The axle bolt of a caster needs a seat under its head, on the outside of the fork's leg. The bolt is an M10 with a hexagon head, 16 mm across flats, whose round bearing face is also 16 mm across. The leg is 2.5 mm steel sheet, flat here, with a 10.5 mm hole; its nearest edge is 12.5 mm from the hole's centre. Take that centre as datum.

The bolt clamps with 12.5 kN, and the joint stands still in use. The seat should spread this force over more of the leg than the head alone would, without reaching past the leg's edge. The bolt has room for a seat up to 3 mm thick. Trolley floors are sometimes wet, and the part is in plain view. 200,000 a year, from a press shop.

A flat piece in this number is a stamping: 2 mm DC01 sheet, pierced and blanked in one stroke, then tumbled and zinc plated against the wet.

The outline is a hexagon, 17.5 mm across flats, so it shows 0.75 mm beyond each flat of the bolt's head when the two are lined up. Its corners are rounded by 1 mm and reach about 10 mm from the centre, inside the leg's edge at 12.5 mm.

With the 10.5 mm hole, 178 mm² bears on the leg, and 12.5 kN gives 70 MPa. The head alone would bear on 114 mm², at 109 MPa. The narrowest web, from hole to flat, is 3.5 mm, wider than the sheet is thick, so it pierces cleanly.

The part in FreeCAD (millimetres):

```python
"""Hex washer."""

import math

import FreeCAD as App
import Part
from FreeCAD import Vector

AXLE_HOLE = 10.5
WASHER_AF, WASHER_T = 17.5, 2

radius = WASHER_AF / 2 / math.cos(math.pi / 6)
points = [
    Vector(radius * math.cos(i * math.pi / 3), radius * math.sin(i * math.pi / 3), 0)
    for i in range(6)
]
profile = Part.Face(Part.makePolygon(points + [points[0]]))
washer = profile.extrude(Vector(0, 0, WASHER_T))

upright = [e for e in washer.Edges if e.BoundBox.ZLength > WASHER_T / 2]
washer = washer.makeFillet(WASHER_T / 2, upright)
washer = washer.cut(Part.makeCylinder(AXLE_HOLE / 2, WASHER_T + 2, Vector(0, 0, -1)))

result = washer
Part.show(result)
```
